The removable deck of a survey rover, 50 a year, closes a body 377 x 559 mm outside, rests on its long walls and must also close the gap over its end walls, which stand 2 mm lower. From the centre, x across and y to the rear, it is bolted to M6 nuts in welded brackets at (±166.5, ±130), and takes two payload rails at x ±127 by M6 screws from below at y -200, 30 and 200, a 22 mm stop switch with a 2.9 mm locating rib at (56, 180), and at (0, 130) three leads whose largest plug is 22 mm across its corners. The rails are 508 mm long and bring 111 N, three times that in a shock, and a battery strap lies 4 mm below.

The 4 mm over the strap settles the thickness. With the payload spread along the rails, and no help counted from the end lips or the rails' own stiffness, 3 mm aluminium sags about 0.7 mm between the long walls, or 2 mm in a threefold shock. By the same sum a 2 mm sheet would sag about 7 mm in that shock, so only the lips and rails could keep it off the strap.

So it is 3 mm 5052, laser-cut, with a 30 mm lip folded down over each end wall. At 381 × 567 mm it stands 2 mm past the long walls and leaves 1 mm inside each lip. The long sides stay flat, which saves two bends and corner welds.

The bolt holes are 7 mm, coarse for M6, because welded brackets wander; the rail holes are 6.6 mm. The leads' hole is 25 mm, so the plugs pass with their wires on. A keyway in the switch's hole stops it turning.

CAD program (build123d, mm):

```python
"""Cover. The deck, with a lip turned down over each end wall."""

from build123d import *

SHEET = 3
BEND_R = 4
CLEAR = {3: 3.4, 4: 4.5, 5: 5.5, 6: 6.6, 8: 9}
COVER_W, COVER_L, LIP_H = 381, 567, 30
COVER_CORNER = 3
COVER_BOLT_X, COVER_BOLT_Y = 166.5, 130
COVER_BOLT_HOLE = 7  # coarse, for nuts that sit in welded brackets
GROMMET_Y, GROMMET_HOLE = 130, 25  # for the leads' grommet; it passes their largest plug, 22 across its corners
SWITCH_AT = (56, 180)  # the stop switch
SWITCH_KEY = (3.2, 24.1)  # width of the keyway in a 22 mm control's hole, and the size over it, to IEC 60947-5-1
SWITCH_D = 22
PANEL_PLAY = 0.3
RAIL_X = 127
RAIL_SCREW_Y = (-200, 30, 200)
SIDES = (1, -1)


def strip(points, thickness, radius):
    """The section of a bent strip, from the corners of its middle line and its inside radius."""
    with BuildSketch(mode=Mode.PRIVATE) as section:
        with BuildLine():
            FilletPolyline(*points, radius=radius + thickness / 2)
        trace(line_width=thickness)
    return section.sketch


def channel(width, height):
    """A U of 3 mm sheet, to its outside sizes, standing on its web."""
    half = (width - SHEET) / 2
    return strip([(-half, height), (-half, SHEET / 2), (half, SHEET / 2), (half, height)], SHEET, BEND_R)


def cover_openings():
    with BuildSketch(mode=Mode.PRIVATE) as openings:
        with Locations(*COVER_BOLTS):
            Circle(COVER_BOLT_HOLE / 2)
        with Locations(*RAIL_SCREWS):
            Circle(CLEAR[6] / 2)
        with Locations((0, GROMMET_Y)):
            Circle(GROMMET_HOLE / 2)
        with Locations(SWITCH_AT):
            Circle((SWITCH_D + PANEL_PLAY) / 2)
            Rectangle(SWITCH_KEY[0], SWITCH_KEY[1] - (SWITCH_D + PANEL_PLAY) / 2, align=(Align.CENTER, Align.MIN))
    return openings.sketch


def grid(centre, pitch):
    return [(centre[0] + sx * pitch[0] / 2, centre[1] + sy * pitch[1] / 2) for sx in SIDES for sy in SIDES]


COVER_BOLTS = grid((0, 0), (2 * COVER_BOLT_X, 2 * COVER_BOLT_Y))
RAIL_SCREWS = [(side * RAIL_X, y) for side in SIDES for y in RAIL_SCREW_Y]

with BuildPart() as cover:
    with BuildSketch(Plane.YZ):
        add(channel(COVER_L, LIP_H), rotation=180)
    extrude(amount=COVER_W / 2, both=True)
    fillet(cover.edges().filter_by(Axis.Y).group_by(Axis.Z)[0], COVER_CORNER)
    with BuildSketch():
        add(cover_openings())
    extrude(amount=-SHEET, mode=Mode.SUBTRACT)

result = cover.part
```
